A small gas cabinet of 2 mm sheet, 341 × 256 mm inside, needs a frame just under its lid that keeps the walls square and holds the lid down. The lid has four M5 screws, 152.5 and 110 mm from the cabinet's centre lines, and comes off now and then for service. The gas unit, 160 × 90 mm over its feet, is lowered in from above with the frame in place and screwed to the floor with a long key; 20 cabinets are built a year.

M5 threads in the 2 mm walls or lid would have two and a half turns. The frame is therefore 5 mm S235, one full diameter of thread, and it is laser-cut in one piece, which stays square by itself.

Outside it fills the cabinet, 341 × 256 mm, and is welded to the walls all round. The opening of 281 × 196 passes the gas unit with about 60 mm to spare at left and right and 53 at front and back, so a hand can guide it down.

That leaves a rim 30 mm wide. The four tapped holes lie in its corners, 18 mm from the outside, clear of the welds. The opening's corners are rounded to 12 mm, which leaves more metal round the threads.

The model, in build123d:

```python
"""Gas frame."""

from build123d import *

GAS_SIZE = (345, 260, 500)
CABINET_T, CABINET_PLATE = 2, 5
METRIC = {3: (0.5, 2.5, 3.4, 6.5, 5.5), 4: (0.7, 3.3, 4.5, 8.5, 7), 5: (0.8, 4.2, 5.5, 9.5, 8.5), 6: (1, 5, 6.6, 11, 10), 8: (1.25, 6.8, 9, 14.5, 13),
          10: (1.5, 8.5, 11, 17.5, 16), 12: (1.75, 10.2, 13.5, 19.5, 18), 16: (2, 14, 17.5, 25, 24), 20: (2.5, 17.5, 22, 33, 30)}
DOWN = (Align.CENTER, Align.CENTER, Align.MAX)
CUT = Mode.SUBTRACT
UNIT_SCREWS = [(-70, 0), (70, 0)]


def spots(points, z=0, on=Location()):
    return [on * Pos(x, y, z) for x, y in points]


def corners(x, y):
    return [(x, y), (-x, y), (-x, -y), (x, -y)]


def lifted(places, by):
    return [at * Pos(0, 0, by) for at in places]


def drill(places, d, depth, above=0):
    with Locations(*lifted(places, above)):
        Cylinder(d / 2, depth + above, align=DOWN, mode=CUT)


def clear(places, size, depth, sunk=0, above=0):
    """Clearance holes for a screw, counterbored so deep."""
    drill(places, METRIC[size][2], depth, above)
    if sunk or above:
        drill(places, METRIC[size][3], sunk, above)


def plate(sketch, t, z=0, mode=Mode.ADD):
    extrude(Pos(0, 0, z) * sketch, t, dir=(0, 0, 1), mode=mode)


def rounded_box(w, h, r, at=(0, 0)):
    with BuildSketch() as s:
        with Locations(at):
            RectangleRounded(w, h, r)
    return s.sketch


def lid_screws(size):
    return corners(size[0] / 2 - 20, size[1] / 2 - 20)


size = GAS_SIZE
top = True
tapped = ()
bolts = ()

w, d, _ = size
with BuildPart() as p:
    plate(rounded_box(w - 2 * CABINET_T, d - 2 * CABINET_T, 2), CABINET_PLATE)
    if top:
        plate(rounded_box(w - 64, d - 64, 12), CABINET_PLATE, mode=CUT)
    drill(spots(lid_screws(size) if top else [*UNIT_SCREWS, *tapped], CABINET_PLATE), 5, CABINET_PLATE)
    if bolts:
        clear(spots(bolts, CABINET_PLATE), 10, CABINET_PLATE)

result = p.part
```
